Design the bearing on which a hollow steel worm turns in a child's electric hand. It guides the worm and takes its forward thrust. Lengths run forward from the frame's face.

- Inside passes a fixed sleeve of 11.96 mm. Its 13.15 mm head, at 7.2 mm, clamps the bearing against the frame.
- The worm's bore is 13.43 mm from 0.5 to 6.05 mm. There a flat shoulder faces forward, and the bore widens to 15 mm.
- With the worm pressed back, 0.15 mm of end play must remain in front of the shoulder.
- Forward thrust: 340 N at most, as the hand's clutch slips. In a grip the thrust, 220 N, goes rearward, into a washer on the frame.
- Speed about 150 rpm, in short runs; greased once.
- Quantity: 20 a year.

Only 0.7 mm lies between sleeve and worm, too little for a rolling bearing. A plain bush of phosphor bronze fits, and suits a ground steel worm at 150 rpm with grease.

It is turned to 13.4 mm outside and 12 mm inside, and is 7.2 mm long, so the sleeve's head clamps it firmly while the worm stays free.

A flange, 14.9 mm across and 1 mm thick, takes the thrust. Its rear face lies at 6.2 mm, which sets the 0.15 mm of end play to the worm's shoulder. The ring that touches, from 13.43 to 14.9 mm, has 33 mm²: at 340 N that is 10 MPa.

Behind the flange an undercut, 0.9 mm wide and 0.1 mm deep, clears the inner corner, so the worm's shoulder meets a flat face and not a tool radius. The flange is faced last, after the bush has been parted off.

CAD program (CadQuery, mm):

```python
"""Worm bush. z points forward; the frame's face lies at z = 6.8."""

import cadquery as cq

SLEEVE_D = 12
SPLINE_L = 2
GEARS_FROM = 16
EYE = (2.6, 6.8)
WORM_BUSH_D = 13.4
WORM_BUSH_FLANGE = (14.9, 1)
WORM_BUSH_RELIEF = (0.9, 0.1)

journal, flange, front = WORM_BUSH_D / 2, WORM_BUSH_FLANGE[0] / 2, GEARS_FROM - SPLINE_L
shoulder = front - WORM_BUSH_FLANGE[1]

# The half section, from radius, z points, with the relief behind the flange.
profile = [
    (SLEEVE_D / 2, EYE[1]),
    (journal - 0.2, EYE[1]),
    (journal, EYE[1] + 0.2),
    (journal, shoulder - WORM_BUSH_RELIEF[0]),
    (journal - WORM_BUSH_RELIEF[1], shoulder - WORM_BUSH_RELIEF[0]),
    (journal - WORM_BUSH_RELIEF[1], shoulder),
    (flange, shoulder),
    (flange, front),
    (SLEEVE_D / 2, front),
]

result = cq.Workplane("XZ").polyline(profile).close().revolve(360, (0, 0), (0, 1))
```
